We need the rear end plate of a 60 mm square servo motor, 360 a year. It carries the rear bearing and keeps the three 1.7 mm phase leads off the spinning parts. The leads need enough slack to draw their plug back 30 mm.

Datum: the cover's rim on the motor axis, plus towards the rotor.

- Housing: rear face at +3, bore 48, M3 threads at x ±15, y ±25. Two of its screws also hold the cover.
- Bearing 608 (22 × 7): from −2 to +5, with a 1.2 mm wave washer behind it pressing 30 N.
- Windings and rotor: from +12.
- Cover: pocket 56 × 34, corner radius 4, to be centred by your part.
- Phase plug: x 12.8 to 23.3, y ±5.9, up to +5.1.
- Encoder magnet: 8 mm diameter on the shaft's tail, from −8 to −5. It goes in with the shaft, from the rotor's side, and must be open to the rear.
- Pillars: 8 mm, on a 49.5 mm square at the corners.

Bearing seat, lead store and cover location all have to share the short space behind the windings. I mill the shield from 6061-T6 and cut the bearing seat and housing spigot in one set-up, which keeps the shaft central. Tumbling rounds the edges that the leads pass.

A 3 mm plate with cut corners carries a 47.96 mm spigot. From it rises a 26 mm core with a 38 mm lip, like a spool. The leads' slack lies round the core in a trough 5 mm deep, and the lip keeps it from the rotor. The lip ends at +11, 1 mm short of the windings.

The 22 mm seat runs down inside the core to a floor 1.3 mm thick, which takes the washer. A 17 mm hole there lets the magnet through to the rear.

The plug's window is 13.4 × 14 mm. It clears the plug by at least 0.6 mm and leaves 1.2 mm of wall to the bearing seat. A 1.5 mm tongue centres the cover. A small slot at the housing seam takes a blade to part the two.

The model, in OpenSCAD:

```openscad
// Rear shield.

$fn = 96;
eps = 0.01;

LEAD_IN = 0.5;  // chamfer on bores, spigots and shaft ends
PILOT_PLAY = 0.04;  // comes off each spigot
CLEAR = 3.4;  // M3
MOTOR_W = 60;
MOTOR_CIRCLE = 70;
TIE_SQUARE = MOTOR_CIRCLE * cos(45);
NOTCH = 19;  // the corners are cut away for the pillars, this far from the middle
NOTCH_EDGE = 1;
COVER_Z = 66;
COVER_H = 22;
SHIELD_T = 3;
SHIELD_Z = COVER_Z + COVER_H;
HOUSING_Z = SHIELD_Z + SHIELD_T;
MOTOR_SCREWS = [30, 50];
HOUSING_BORE = 48;
REAR_BEARING = [8, 12.5, 22, 7];  // 608
SHIELD_SPIGOT_H = 2;
SHIELD_TONGUE_H = 1.5;
SHIELD_TONGUE_PLAY = 0.2;
SHIELD_BOSS_D = 28;
SHIELD_BOSS_H = 4.5;
SHIELD_BORE = 17;
// a spool on the shield holds the phase leads' slack, and keeps it off shaft and rotor
GUARD_D = 38;
GUARD_CORE = 26;
GUARD_T = 1;
TROUGH_H = 5;
// in the outer side, between shield and housing
SEAM_SLOT_W = 7;
SEAM_SLOT_H = 1.5;
SEAM_SLOT_DEPTH = 2;
SEAM_SLOT_R = 1.7;
REAR_BEARING_Z = HOUSING_Z + SHIELD_SPIGOT_H - REAR_BEARING[3];
WAVE_H = 1.2;
POCKET_R = 4;
POCKET = [56, 34];
PLUG_WINDOW = [13.4, 14, 2.1];  // shield and housing stand clear of plug and latch: along x, along y, corner
PLUG_WINDOW_X = 18.9;  // its middle
PLUG_WINDOW_Z = 94;  // its top

floor_z = SHIELD_T + SHIELD_SPIGOT_H;
top_z = floor_z + TROUGH_H + GUARD_T;

// The corners of a rectangle about the origin.
function grid(x, y) = [for (s = [[1, 1], [-1, 1], [-1, -1], [1, -1]]) [s[0] * x / 2, s[1] * y / 2]];

// A block with rounded corners, its bottom larger by flare on each side.
module rounded_block(x, y, h, r, flare = 0) {
    hull()
        for (p = grid(x - 2 * r, y - 2 * r))
            translate(p) cylinder(h = h, r1 = r + flare, r2 = r);
}

module motor_outline() {
    notch_r = TIE_SQUARE / 2 - NOTCH;
    offset(r = NOTCH_EDGE) offset(delta = -NOTCH_EDGE)
        difference() {
            square(MOTOR_W, center = true);
            for (p = grid(2 * NOTCH + MOTOR_W, 2 * NOTCH + MOTOR_W))
                translate(p) offset(r = notch_r) square(MOTOR_W - 2 * notch_r, center = true);
        }
}

// Boss, spigot and lead guard.
module turned_body() {
    spigot_r = (HOUSING_BORE - PILOT_PLAY) / 2;
    rotate_extrude()
        polygon([
            [0, -SHIELD_BOSS_H],
            [SHIELD_BOSS_D / 2, -SHIELD_BOSS_H],
            [SHIELD_BOSS_D / 2, 0],
            [spigot_r, 0],
            [spigot_r, floor_z - LEAD_IN],
            [spigot_r - LEAD_IN, floor_z],
            [GUARD_CORE / 2, floor_z],
            [GUARD_CORE / 2, top_z - GUARD_T],
            [GUARD_D / 2, top_z - GUARD_T],
            [GUARD_D / 2, top_z],
            [0, top_z]
        ]);
}

// the tongue centres and clocks the cover
module tongue() {
    x = POCKET[0] - SHIELD_TONGUE_PLAY;
    y = POCKET[1] - SHIELD_TONGUE_PLAY;
    translate([0, 0, -SHIELD_TONGUE_H])
        hull() {
            rounded_block(x, y, LEAD_IN, POCKET_R, -LEAD_IN);
            translate([0, 0, LEAD_IN])
                rounded_block(x, y, SHIELD_TONGUE_H - LEAD_IN + eps, POCKET_R);
        }
}

// The bearing seat with its lead-in, and the bore below it.
module seat() {
    r = REAR_BEARING[2] / 2;
    seat_z = REAR_BEARING_Z - WAVE_H - SHIELD_Z;
    rotate_extrude()
        polygon([
            [0, -SHIELD_BOSS_H - eps],
            [SHIELD_BORE / 2, -SHIELD_BOSS_H - eps],
            [SHIELD_BORE / 2, seat_z],
            [r, seat_z],
            [r, top_z - LEAD_IN],
            [r + LEAD_IN + eps, top_z + eps],
            [0, top_z + eps]
        ]);
}

module plug_window() {
    translate([PLUG_WINDOW_X, 0, -SHIELD_BOSS_H - eps]) {
        rounded_block(PLUG_WINDOW[0], PLUG_WINDOW[1],
                      PLUG_WINDOW_Z - SHIELD_Z + SHIELD_BOSS_H + eps, PLUG_WINDOW[2]);
        // leads the latch past the boss
        rounded_block(PLUG_WINDOW[0], PLUG_WINDOW[1],
                      LEAD_IN + eps, PLUG_WINDOW[2], LEAD_IN + eps);
    }
}

module seam_slot() {
    translate([MOTOR_W / 2, 0, SHIELD_T - SEAM_SLOT_H])
        rounded_block(2 * SEAM_SLOT_DEPTH, SEAM_SLOT_W, SEAM_SLOT_H + eps, SEAM_SLOT_R);
}

difference() {
    union() {
        linear_extrude(SHIELD_T) motor_outline();
        turned_body();
        tongue();
    }
    seat();
    for (p = grid(MOTOR_SCREWS[0], MOTOR_SCREWS[1]))
        translate([p[0], p[1], -eps]) cylinder(h = SHIELD_T + 2 * eps, d = CLEAR);
    plug_window();
    seam_slot();
}
```
